The bottom of a vertical lift needs closing. The part there also guides the lead screw's foot and carries the lower end stop.

Datum: the screw's axis; z = 0 on the channel's lower end face.

- Channel: outside x -11 to +13, y -12 to +16; inside y ±9, x -11 (open side) to +8.
- Foot bearing: 685ZZ, shielded (5 x 11 x 5; the open 685 is only 3 wide), with its lower face at z 5. Nothing else holds its outer ring down.
- Screw foot: 5 mm, ends at z 4.5, and must float lengthwise by 1 mm.
- Stop: a polyurethane ring 14 mm outside, 9 inside, 8 high, with its top at z 18.
- Load on the stop: 77 N from the drive plus 16 N of weight.
- Powder falls from above.
- 120 a year; fitted from below.

The cap has a 2.5 mm plate under the channel and a 12 mm boss inside it, milled in one from 6061. The boss is 17.8 mm wide in the 18 mm channel and so places the bearing on the screw's axis.

The bores step down from the top: 13.6 mm for the rubber ring, which is pressed in 2 mm deep, then 11 mm for the bearing, then 9 mm to z 3.5. That last step leaves the screw's foot its 1 mm of float. The rubber ring stands on the rim round the bearing and keeps its outer ring down, so no clip is needed.

Two M2.5 screws go up into the channel's back wall, which is 7 mm thick; the front wall has only 3. A hit of 93 N then pries about the back edge: 93 x 16 / 3.5 = 425 N, or 213 N a screw. That is 63 MPa on a 3.4 mm² thread, well within a stainless screw.

The part in OpenSCAD (millimetres):

```openscad
// Lift end cap.

$fn = 96;
eps = 0.01;

PROFILE_LEFT = -11;  // from the lead screw
PROFILE_RIGHT = 13;
PROFILE_FRONT = -12;
PROFILE_BACK = 16;
CHANNEL_W = 18;
CHANNEL_FLOOR = 8;
FOOT_BEARING = [5, 11, 5];
BUFFER_D = 14;
BUFFER_SEAT = 2;
BUFFER_BORE = BUFFER_D - 0.4;
END_CAP_T = 2.5;
END_CAP_BOSS = 12;
FOOT_BEARING_Z = 5;
SCREW_CLEAR = 2.9;  // M2.5
END_CAP_SCREWS = [for (x = [-7.5, 7]) [x, (CHANNEL_W / 2 + PROFILE_BACK) / 2]];

// A round hole from the current place down to depth, open at the top.
module bore(d, depth) {
    translate([0, 0, -depth])
        cylinder(d = d, h = depth + eps);
}

// The chamfer at the mouth of a bore.
module lead_in(d, size) {
    translate([0, 0, -2 * size])
        cylinder(r1 = d / 2 - size, r2 = d / 2 + size + eps, h = 2 * size + eps);
}

module panel(left, right, front, back, radius) {
    offset(r = radius)
        offset(delta = -radius)
            translate([left, front])
                square([right - left, back - front]);
}

// The outline of what reaches into the profile's channel.
module channel_plug() {
    panel(PROFILE_LEFT, CHANNEL_FLOOR, 0.1 - CHANNEL_W / 2, CHANNEL_W / 2 - 0.1, 1);
}

difference() {
    union() {
        translate([0, 0, -END_CAP_T])
            linear_extrude(END_CAP_T)
                panel(PROFILE_LEFT - 0.5, PROFILE_RIGHT, PROFILE_FRONT, PROFILE_BACK, 1);
        translate([0, 0, -eps])
            linear_extrude(END_CAP_BOSS + eps)
                channel_plug();
    }

    translate([0, 0, END_CAP_BOSS]) {
        bore(BUFFER_BORE, BUFFER_SEAT);
        bore(FOOT_BEARING[1], END_CAP_BOSS - FOOT_BEARING_Z);
        bore(FOOT_BEARING[1] - 2, END_CAP_BOSS - FOOT_BEARING_Z + 1.5);
    }
    translate([0, 0, END_CAP_BOSS - BUFFER_SEAT])
        lead_in(FOOT_BEARING[1], 0.2);

    for (seat = END_CAP_SCREWS)
        translate([seat[0], seat[1], -END_CAP_T - 1])
            cylinder(d = SCREW_CLEAR, h = END_CAP_T + 2);
}
```
